Thin insulating sheets slide up and down on fixed walls inside a circuit breaker: one shutter over the live contacts, and three gas shields. Each sheet needs guides that hold it close to its wall and leave it free to move.

- Sheet: glass-mat laminate, 2 mm thick, with upright slots 6.4 mm wide.
- Travel: 22 mm for the shutter, 14 mm for the shields.
- Each guide sits on an M4 screw square to the wall, with an 8 mm head. The tightened screw must not clamp the sheet.
- Play: about 0.2 mm to each side in the slot, and 0.5 mm across the sheet's thickness.
- Load: two springs pull the shutter along its travel with at most 17 N each; the guides steer it, and the shutter's four also stop it at the lower end of its travel.
- Life: 3,000 operations without grease.
- Ten guides a breaker, 15,000 a year.

The sheet must stay loose under a tight screw, so the guide is a flanged bush that takes the screw's clamping itself. Acetal slides on laminate without grease. At 15,000 a year a small injection mould pays, and the mould parts under the flange.

- **Shank, 6 mm diameter.** In a 6.4 mm slot it leaves 0.2 mm on each side.
- **Shank length, 2.5 mm.** Under the flange this leaves 0.5 mm beyond the 2 mm sheet.
- **Flange, 12 mm diameter and 1.2 mm thick.** It laps the slot by (12 - 6.4) / 2 = 2.8 mm on each side. The 8 mm screw head alone would lap it by only 0.8 mm.
- **Bore, 4.2 mm.** It passes the M4 screw and leaves a wall of 0.9 mm in the shank.
- **Tightening, 0.2 N m at most.** The shank does not bear an M4 screw's usual 1.2 N m. That pulls with about 1.2 / (0.2 x 0.004) = 1,500 N, and round the 4.5 mm screw hole in the shutter's wall the chamfered end rests on only π/4 x (5.4² - 4.5²) = 7 mm². The 214 MPa are over three times acetal's yield of about 65 MPa: the shank would squash and the sheet could jam. So the screw is set at 0.2 N m, where it pulls with 250 N and gives 36 MPa, and thread-locking compound keeps it from turning.

The ends have small chamfers.

CAD program (CadQuery, mm):

```python
"""Shutter bush."""

import cadquery as cq

SHUTTER_BUSH = (2.5, 3.7)

bore = 4.2
lead = 0.3

# A round piece along z; both ends are chamfered.
# Its M4 screw is set at 0.2 N m with thread-locking compound; the usual 1.2 N m would squash the shank.
result = (
    cq.Workplane("XY")
    .circle(6 / 2)
    .extrude(SHUTTER_BUSH[0])
    .faces(">Z")
    .workplane()
    .circle(12 / 2)
    .extrude(SHUTTER_BUSH[1] - SHUTTER_BUSH[0])
    .faces("<Z or >Z")
    .edges()
    .chamfer(lead)
    .faces(">Z")
    .workplane()
    .hole(bore)
)
```
